If a balancer's load runs away, two rope brakes catch the ropes, and this part must lead that jerk into the side walls of the arm. The walls are 2.66 mm steel, 128 mm apart over their outsides; the part lies under them and under a thin floor. From the line between the ropes, the brakes' M12 necks pass 25 mm to each side, and each pulls up or down with as much as 1,900 N. The nose cover's face ends 25.6 mm ahead of that line, and a 30 mm hose grommet is centred 36 mm behind it. We need 60 a year, for indoor use.

The thin floor can't take 1,900 N at each neck, so a plate spans from wall to wall and is welded to both. It is a beam with two loads, each 37.7 mm from the middle of its wall.

It is 44 mm from front to rear. The front edge lies 25 mm ahead of the ropes, just inside the nose cover's face, so it also forms a lip under the cover. The rear edge, 19 mm behind, stays 2 mm clear of the grommet.

The weakest section runs through the 12.5 mm holes: 31.5 mm of width at 7.94 mm thickness, or 331 mm³. A catch bends it to 1,900 × 37.7 / 331 = 216 MPa. That is too near the yield of S235, so I take S355. A 6.35 mm plate would reach 338 MPa. It is laser-cut, with both front corners rounded to 4 mm.

The part in CadQuery (millimetres):

```python
"""Anchor plate. Welded under the nose from side to side, it takes a catch of the rope brakes into the arm's walls. Its front edge is the lip under the nose cover. The origin lies on the arm's pivot axis, 1290 mm behind the line between the ropes, and the front points to -Y."""

import cadquery as cq

OUTER_ARM = 1290
T8 = 7.94
ARM_W = 128
ROPE_X = 25
ANCHOR_PLATE_Y = (-1315, -1271)

result = (
    cq.Workplane("XY")
    .center(0, sum(ANCHOR_PLATE_Y) / 2)
    .rect(ARM_W, ANCHOR_PLATE_Y[1] - ANCHOR_PLATE_Y[0])
    .extrude(T8)
    .edges("|Z and <Y")
    .fillet(4)
    .cut(
        cq.Workplane("XY")
        .pushPoints([(side * ROPE_X, -OUTER_ARM) for side in (1, -1)])
        .circle(12.5 / 2)
        .extrude(T8)
    )
)
```
